In a solder-wire feeder, a swinging lever presses a small roller sideways on the wire with 15 N and is opened by hand to thread new wire. With the feed motor's axis as origin, x to the right and y up, it turns on a 4 mm pin at (-26, 21), carries the roller's 4 mm press-fit stud at (-15, 0), and is pushed to the right at y = -34 by a spring 3.7 mm across with 5.8 N, whose end rests at x = -13. It moves in a pocket 6.6 mm deep, open to the left, where the block's edge is at x = -33; below y = -30 a stop face at x = -23 must limit the opening to about 3 degrees. Quantity: 300 a year.

The pin, stud and spring positions give the leverage: 55 mm from pin to spring against 21 mm to the roller, so 5.8 N becomes 15 N.

I mill the lever from 6 mm of 6061, leaving 0.6 mm of play in the pocket. The arm is 8 mm wide; just below the stud it bends with 5.8 x 28 = 162 N mm, under 3 MPa, so stiffness is no concern. Round the stud it widens to leave 2 mm of wall.

The lower finger's left face is at x = -20. It meets the stop after 3 mm, which is 3 degrees and opens the roller by 1.1 mm. A 4.2 mm blind hole, 7 mm deep, holds the spring's end so that it cannot slip off.

A tail stands 13 mm outside the block. Pulling it takes about 7 N.

The part in OpenSCAD (millimetres):

```openscad
// Pinch lever.

$fn = 96;

PINCH_X = -15;
LEVER_PIVOT = [-26, 21];
LEVER_Z = [-11.7, -5.7];
PINCH_SPRING_Y = -34;
FINGER_X = -20;
EPS = 0.01;

plan = [
    [-30, 25, 3], [-22, 25, 3], [-22, 6, 3], [-11, 4, 2], [-11, -4, 2],
    [-22, -6, 3], [-22, -21, 3], [-11, -29, 2], [-11, -37.5, 1],
    [FINGER_X, -37.5, 1], [FINGER_X, -29, 2.1], [-33, -29, 2],
    [-46, -26, 1.5], [-44.5, -21.5, 1.5], [-30, -24, 3]
];

function xy(c) = [c[0], c[1]];
function unit(v) = v / norm(v);

// The arc that rounds corner p, between its neighbours a and b.
function corner_arc(a, p, b, r) =
    let (
        u = unit(a - p),
        v = unit(b - p),
        half = acos(u * v) / 2,
        centre = p + unit(u + v) * r / sin(half),
        from = p + u * r / tan(half) - centre,
        start = atan2(from[1], from[0]),
        sweep = sign(cross(p - a, b - p)) * (180 - 2 * half),
        steps = ceil($fn * abs(sweep) / 360)
    )
    [for (i = [0 : steps]) centre + r * [cos(start + sweep * i / steps), sin(start + sweep * i / steps)]];

// An outline through corners [x, y, radius].
module outline(corners) {
    n = len(corners);
    polygon([
        for (i = [0 : n - 1])
            each corner_arc(xy(corners[(i + n - 1) % n]), xy(corners[i]),
                            xy(corners[(i + 1) % n]), corners[i][2])
    ]);
}

// A hole down from the origin, with a lead-in at its mouth.
module bore(d, depth, lead = 0) {
    translate([0, 0, -depth])
        cylinder(d = d, h = depth + EPS);
    if (lead > 0)
        translate([0, 0, -lead])
            cylinder(r1 = d / 2, r2 = d / 2 + lead + EPS, h = lead + EPS);
}

difference() {
    translate([0, 0, LEVER_Z[0]])
        linear_extrude(LEVER_Z[1] - LEVER_Z[0])
            outline(plan);

    translate([LEVER_PIVOT[0], LEVER_PIVOT[1], LEVER_Z[1]])
        bore(4.05, 6 + EPS, lead = 0.3);
    translate([PINCH_X, 0, LEVER_Z[1]])
        bore(4, 6 + EPS, lead = 0.3);
    // seat of the spring
    translate([FINGER_X, PINCH_SPRING_Y, (LEVER_Z[0] + LEVER_Z[1]) / 2])
        rotate([0, -90, 0])
            bore(4.2, 7);
}
```
